- Job: divides a wafer dryer's warm, damp wet chamber from the controller bay above, so that a hand in the bay can't touch the heaters.
- Datum: x from the cabinet's middle, y back from its front.
- Side walls: polypropylene, inner faces at x ±218, with grooves 3 mm deep and 6.3 mm wide to receive it.
- In front: a steel plate at y 107. Bars fill both front corners, from x ±192 outward and back to y 132.
- Behind: the rear cover's plane, y 629.
- Below: a 6 mm sheet that carries tubes hangs from it, at x 0 to 6, y 148 to 591.
- A cable gland, M20 x 1.5, at (−152, 600).
- Hands must reach fittings below through two openings about (±100, 228). Their covers measure 168 x 178 mm, with M3 screws at 154 x 164 mm.
- 200 a year.

The shelf has to be a barrier, a hanger and a hatchway at once, in damp air. I rout it from 6 mm polypropylene sheet, which fills the walls' grooves and welds to them.

- It is 442 mm wide, so 3 mm enters each wall, and runs from y 112 to 629.
- Both front corners are notched to x ±190 and y 137, which clears the bars.
- A groove in the underside, 3 mm deep and 6.3 mm wide, takes the tube sheet for welding. It runs in the 60 mm web between the openings, and leaves 3 mm of shelf above it.
- The openings are 140 x 150 mm with 25 mm corners. Each cover laps 14 mm all round, and its screws stand 7 mm outside the edge.
- The threads for gland and covers are cut straight into the sheet, so no nuts are needed underneath.

It is routed underside up, so that groove and outline come from one set-up.

The part in build123d (millimetres):

```python
"""Shelf. Keeps a hand in the controller bay off the heaters"""

from build123d import *

M3 = (3, 0.5)
GLAND_D = 20  # entry thread, major diameter
WIDTH = 460
DEPTH = 635
WALL, SLAB, THIN = 12, 20, 6  # polypropylene sheet
INSIDE = WIDTH - 2 * WALL
HOUSED = 3
SHEET_PLAY = 0.2
HOUSING_W = {THIN: 6.3, WALL: 12.5, SLAB: 20.7}  # each takes the thickest sheet that ISO 15013 allows
SPAN = INSIDE + 2 * HOUSED
BACK_Y = DEPTH - THIN
SHELF_Y = 112
HATCH, HATCHES_AT, HATCH_LAP = (140, 150, 25), [(-100, 228), (100, 228)], 14  # in the shelf
CLEAT = 25
PANEL_SCREW_X = 205
LEAD_AT = (-152, 600)
HEADER_AT = (579, 822)
LINE_RIM = 12
HANGER_Y = (148, HEADER_AT[0] + LINE_RIM)
UP = (Align.CENTER, Align.CENTER, Align.MIN)
Z = Vector(0, 0, 1)


def corners(across, up, about=(0, 0)):
    return [(about[0] + i * across / 2, about[1] + j * up / 2) for j in (-1, 1) for i in (-1, 1)]


def both_sides(heights, x=PANEL_SCREW_X):
    return [(side * x, h) for h in heights for side in (-1, 1)]


def shifted(about, places):
    return [(about[0] + x, about[1] + y) for x, y in places]


def pierce(d, *places):
    with Locations(*places):
        Hole(d / 2)


def seats(size, radius, places, z=0):
    """The outlines of pockets for pieces of this size."""
    with BuildSketch(Plane.XY.offset(z)) as outlines:
        with Locations(*places):
            RectangleRounded(*[HOUSING_W.get(side, side + SHEET_PLAY) for side in size], radius)
    return outlines.sketch


HATCH_SCREWS = corners(HATCH[0] + HATCH_LAP, HATCH[1] + HATCH_LAP)


def slot_for(span, x, thickness):
    """Along y, for a sheet that stands to the right of this x."""
    return seats((thickness, span[1] - span[0] + THIN), THIN / 2, [(x + thickness / 2, sum(span) / 2)])


with BuildPart() as shelf:
    with Locations((0, (SHELF_Y + BACK_Y) / 2)):
        Box(SPAN, BACK_Y - SHELF_Y, THIN, align=UP)
    with BuildSketch():
        with Locations(*both_sides([SHELF_Y], INSIDE / 2)):
            RectangleRounded(2 * CLEAT + 6, 2 * CLEAT, 4)
        with Locations(*HATCHES_AT):
            RectangleRounded(*HATCH)
    extrude(amount=THIN, mode=Mode.SUBTRACT)
    extrude(slot_for(HANGER_Y, 0, THIN), HOUSED, dir=Z, mode=Mode.SUBTRACT)
    pierce(GLAND_D, LEAD_AT)
    pierce(M3[0], *[p for at in HATCHES_AT for p in shifted(at, HATCH_SCREWS)])

result = shelf.part
```
